A ball nut has to push a carriage that runs on its own guide blocks, without forcing it sideways: this part links the two, 900 times a year. From the screw axis, with x along it and z up, the nut's 28 mm body enters from the end at x 75, where its flange has four M5 screws at y and z ±13.4; the carriage's underside is at z 41 with M4 screws at x 56 and 69, y ±5. Guide blocks leave 24 mm between them from z 21.5 up, the channel below is 42 mm wide with its floor at z −25, peak thrust is 537 N, and at each end of travel a 14 mm buffer strikes at z 32.5 with up to 1,500 N.

The link must be stiff along the screw and slim where it passes the guide blocks. That gives a square body with a neck, milled from aluminium 6061-T6 and anodised; outline and bore come from one set-up.

- **Body:** 40 mm wide, from z −21 to 19. It clears the channel by 1 mm a side and the floor by 4 mm.
- **Neck:** 20 mm wide, 2 mm clear of each guide block, with 5.5 mm radii at its root that still clear the blocks' lower edges by 0.9 mm. It also gives the 14 mm buffers a full face to strike.
- **Length:** 25 mm. The thrust bends the neck most at the carriage: 537 × 41 / (20 × 25² / 6) = 11 MPa.
- **Bore:** 28.5 mm, so the nut can shift 0.25 mm a side. It finds its own place on the screw before the flange is tightened.
- **Threads:** four M5 for the flange, 9.5 mm deep, and four M4 in the top, 9 mm deep.

The part in build123d (millimetres):

```python
"""Nut housing."""

import math
from functools import cache
from itertools import product as combinations_of
from types import SimpleNamespace
from build123d import *

UP = (0, 0, 1)
RIGHT = (1, 0, 0)
BACK = (0, 1, 0)


class Sizes(SimpleNamespace):
    """A named set of sizes."""

    __hash__ = object.__hash__


def both(size, middle=0):
    return [middle - size, middle + size]


def row(count, pitch, middle=0):
    return [middle + (k - (count - 1) / 2) * pitch for k in range(count)]


def grid(*axes):
    """Every point with one coordinate from each number or list."""
    return list(combinations_of(*(a if isinstance(a, (list, tuple)) else [a] for a in axes)))


PITCH = {3: 0.5, 4: 0.7, 5: 0.8, 6: 1.0, 8: 1.25, 12: 1.75}
LEAD_IN = 0.5
LONG = Sizes(
    name="", travel=400, overrun=5, lead=20, span=(-250, 305), half=40, trough=21, bottom=-35, floor=-25, seat=17, shoulder=2.5,
    mounts=grid([-170, -40, 140, 280], both(15)), mount_size=6, mount_pins=grid([-140, 255], 15), end_holes=grid(both(35), [6, -24]), end_pins=grid(both(33), -9),
    rail_at=29, rail=(15, 12.5), rail_span=(-246, 304), rail_holes=row(9, 60, 29), rail_size=4, rail_sink=5.3,
    block=(56.8, 34, 24), block_gap=4.5, block_holes=(26, 26), block_tap=6, block_sink=4.4, blocks_at=[0, 60],
    screw_d=15, journal=12, drive_end=(10, -227), bearing=(12, 28, 8), tail_bearing=(10, 26, 8), head=(-202, -180), tail=(305, 319), lock_nut=(21, 8),
    head_top=19, head_bore=24, retainer=37, retainer_holes=grid(both(13), both(13)),
    nut_d=28, nut_start=35, flange=(48, 40, 10), flange_circle=38, flange_angle=45, flange_size=5,
    housing=(50, 75), housing_low=-21, shoulder_at=19, neck=10, neck_r=5.5, neck_holes=grid([56, 69], both(5)), block_top=40,
    bumper=(14, 25, 6), bumper_at=32.5, tail_bumper_at=32.5, plate_half=47, ear=(52, 63), ear_top=65, flag_at=60)
SHORT = Sizes(
    name="Z ", travel=100, overrun=3, lead=10, span=(-64, 138), half=31, trough=16, bottom=-29, floor=-21, seat=16, shoulder=2,
    mounts=grid([-50, 20, 90], both(11)), mount_size=4, mount_pins=grid([-30, 115], 11), end_holes=grid(both(23.5), [-2, -20]), end_pins=grid(both(23.5), -11),
    rail_at=23, rail=(12, 8), rail_span=(-62, 134), rail_holes=row(8, 25, 36), rail_size=3, rail_sink=4.5,
    block=(34.7, 27, 13), block_gap=3, block_holes=(15, 20), block_tap=3.5, block_sink=3, blocks_at=[12, 62],
    screw_d=12, journal=8, drive_end=(6, -108), bearing=(8, 22, 7), tail_bearing=(6, 19, 6), head=(-82, -64), tail=(138, 150), lock_nut=(16, 6.5),
    head_top=28, head_bore=18.5, retainer=31, retainer_holes=grid(both(11), both(11)),
    nut_d=24, nut_start=-6, flange=(40, 30, 8), flange_circle=32, flange_angle=30, flange_size=4,
    housing=(-6, 24), housing_low=-19, shoulder_at=17.5, neck=8, neck_r=4.5, neck_holes=grid([1, 9], 0), block_top=39,
    bumper=(10, 5, 4), bumper_at=22, tail_bumper_at=33, plate_half=37, ear=(48.5, 59.5), ear_top=49, flag_at=43)
BLOCKS_MID = sum(LONG.blocks_at) / 2
X_CARRIAGE = Sizes(m=LONG, piece="Carriage", plate=(-44, 88), t=9, wings=[(-44, 44)], prong=0, screws_at=both(30), pins_at=0, screw="Cap screw M4x10")
Y_CARRIAGE = Sizes(m=LONG, piece="Table carriage", plate=(-45, 105), t=7, wings=[(-45, 45), (75, 105)], prong=0, screws_at=both(60, BLOCKS_MID), pins_at=BLOCKS_MID,
                   screw="Cap screw M4x8")
Z_CARRIAGE = Sizes(m=SHORT, piece="Z carriage", plate=(-5, 80), t=8, wings=[(-5, 30)], prong=37, screws_at=both(21, -14), pins_at=22, screw="Cap screw M3x8")
PROUD = 0.5  # the thrust bearings stand so far out of their seat (0.2 at the least), so the retainer clamps the outer rings and never lands on the block
NUT_FLOAT = 0.25
FLAG_L = 24
SENSOR_DROP = 57
HOME_STEP = 28
LIMIT_PAST = 1.5
for m in (LONG, SHORT):
    m.top = m.seat + m.block[2]  # the blocks' mounting face
    m.bearings_at = m.head[0] - PROUD
    m.flag_z = m.top + Y_CARRIAGE.t / 2
    m.sensor_z = m.flag_z - SENSOR_DROP
    limits = both(m.travel / 2 + LIMIT_PAST + FLAG_L / 2, m.flag_at)
    m.sensors_at = [limits[0], limits[0] + HOME_STEP, limits[1]]
    m.ear_at = sum(m.ear) / 2
    m.block_screws = [(x + a, y + b) for x, y in grid(m.blocks_at, both(m.rail_at)) for a, b in grid(both(m.block_holes[0] / 2), both(m.block_holes[1] / 2))]
    m.flange_holes = grid(both(m.flange_circle / 2 * math.sin(math.radians(m.flange_angle))), both(m.flange_circle / 2 * math.cos(math.radians(m.flange_angle))))
for c in (X_CARRIAGE, Y_CARRIAGE, Z_CARRIAGE):
    c.screws, c.pins = grid(c.screws_at, both(c.m.ear_at)), grid(c.pins_at, both(c.m.ear_at))
ADD, CUT = Mode.ADD, Mode.SUBTRACT
YZ = Plane.YZ
XZ = Plane.XZ


def spot(point, out=UP):
    """A place on a face, with z pointing out of it."""
    return Location(Plane(Vector(point), BACK if abs(Vector(out).X) > 0.9 else RIGHT, out))


def at_x(x, points):
    return [(x, y, z) for y, z in points]


def at_z(z, points):
    return [(x, y, z) for x, y in points]


def pull(sketch, plane, span, mode=ADD):
    """Extrudes a sketch between two coordinates of the axis that stands on its plane."""
    way = Vector(BACK) if plane == XZ else plane.z_dir
    extrude(Pos(way * min(span)) * (plane * sketch), amount=abs(span[1] - span[0]), dir=way, mode=mode)


def prism(plane, corners, span, mode=ADD):
    """An extruded outline; a corner's third number is its radius."""
    with BuildSketch() as s:
        with BuildLine():
            Polyline([c[:2] for c in corners], close=True)
        make_face()
        for x, y, radius in (c for c in corners if len(c) == 3):
            fillet(s.vertices().sort_by_distance((x, y, 0))[0], radius)
    pull(s.sketch, plane, span, mode)


def turned(profile, points=((0, 0, 0),), out=UP, mode=ADD):
    """Revolves a profile of (diameter, height) about the axis through each point."""
    with BuildPart(mode=Mode.PRIVATE) as shape:
        with BuildSketch(XZ):
            with BuildLine():
                Polyline([(d / 2, z) for d, z in profile], close=True)
            make_face()
        revolve(axis=Axis.Z)
    with Locations(*(spot(p, out) for p in points)):
        add(shape.part, mode=mode)


def tapped(points, out, size, depth):
    """A blind thread, with the tap drill three pitches deeper."""
    core, floor = size - PITCH[size], depth + 3 * PITCH[size]
    turned([(0, 0), (size, 0), (size, -depth), (core, -depth), (core, -floor), (0, -floor - 0.3 * core)], points, out, CUT)


def seat(point, out, diameter, depth):
    """A bore with a lead-in."""
    turned([(0, 0), (diameter + 2 * LEAD_IN, 0), (diameter, -LEAD_IN), (diameter, -depth), (0, -depth)], [point], out, CUT)


def mirrored(half):
    """A symmetric outline from its right half."""
    return half + [(-c[0], *c[1:]) for c in reversed(half)]


@cache
def make_nut_housing(m):
    half = m.flange[1] / 2
    with BuildPart() as p:  # its neck passes between the guide blocks
        prism(YZ, mirrored([(half, m.housing_low, 1), (half, m.shoulder_at, 1), (m.neck, m.shoulder_at, m.neck_r), (m.neck, m.top)]), m.housing)
        seat((m.housing[1], 0, 0), RIGHT, m.nut_d + 2 * NUT_FLOAT, m.housing[1] - m.housing[0])
        tapped(at_x(m.housing[1], m.flange_holes), RIGHT, m.flange_size, 9.5)
        tapped(at_z(m.top, m.neck_holes), UP, 4, 9)
    return p.part


result = make_nut_housing(LONG)
```
